- Closes a shut-off valve in an acid coupling. The same spring serves both halves.
- Datum: the fixed seat. The valve's seat is 33 mm away when shut and 29.6 when fully open.
- It enters a 12.8 mm pocket in the valve. In one half a 7.2 mm boss, 1.8 high, stands on the fixed seat.
- In the other half the whole flow, 10 L/min of water, passes through the spring lengthwise.
- It should press with at least 1 N when new and shut, and must still press after long periods held open.
- Fully wetted by hydrofluoric and hydrochloric acid, peroxide and ultrapure water, at 5 to 50 °C. No metal, coated or not.
- 10,000 a year.

Metal is out even under a coating, so the spring is a PTFE tube with a helical slot. PTFE cannot be injected. The slot is cut in solid sintered rod, held between collet and centre, and the core is drilled out last while a long collet supports every coil.

Outside it is 12.5 mm, to slide in the pocket. The 7.5 bore passes 44.2 mm², so 10 L/min runs at 3.8 m/s.

Eight turns at a 4.3 lead with a 1.6 slot leave coils 2.7 high and 2.5 wide, for an estimated 0.21 N/mm. The free length of 39.5 gives 6.5 mm of preload, about 1.4 N shut.

That long preload is there for creep. Fully open, the deflection is 9.9 mm; losing 65% of it takes 6.4 and still leaves a trace of force. The slot cannot close at its two ends, and in line with them only seven gaps lie between, so the spring can shorten by 7 × 1.6 = 11.2 mm. That is 1.3 more than it must, so the coils never bind. Closed end rings give flat seats.

The part in FreeCAD (millimetres):

```python
"""Valve spring. A PTFE tube with a right-hand helical slot between closed end rings."""

import FreeCAD as App
import Part
from FreeCAD import Vector

VALVE_BORE = 7.5
SPRING_D = 12.5
SPRING_FREE = 39.5
SPRING_LEAD, SPRING_SLOT, SPRING_TURNS = 4.3, 1.6, 8
SLOT_Z = (SPRING_FREE - SPRING_TURNS * SPRING_LEAD - SPRING_SLOT) / 2


def half_section(*points):
    """Half of a round piece's section, from (diameter, z) points."""
    corners = [Vector(d / 2, 0, z) for d, z in points]
    return Part.makePolygon(corners + corners[:1])


# one turn of the slot; its ends are drawn square, without the blade's short run-out
helix = Part.makeHelix(SPRING_LEAD, SPRING_LEAD, SPRING_D / 2)
section = half_section((VALVE_BORE - 1, 0), (SPRING_D + 1, 0), (SPRING_D + 1, SPRING_SLOT), (VALVE_BORE - 1, SPRING_SLOT))
slot = Part.Wire(helix.Edges).makePipeShell([section], True, True)

spring = Part.makeCylinder(SPRING_D / 2, SPRING_FREE).cut(Part.makeCylinder(VALVE_BORE / 2, SPRING_FREE))
for turn in range(SPRING_TURNS):
    spring = spring.cut(slot.translated(Vector(0, 0, SLOT_Z + turn * SPRING_LEAD)))

result = spring
Part.show(result)
```
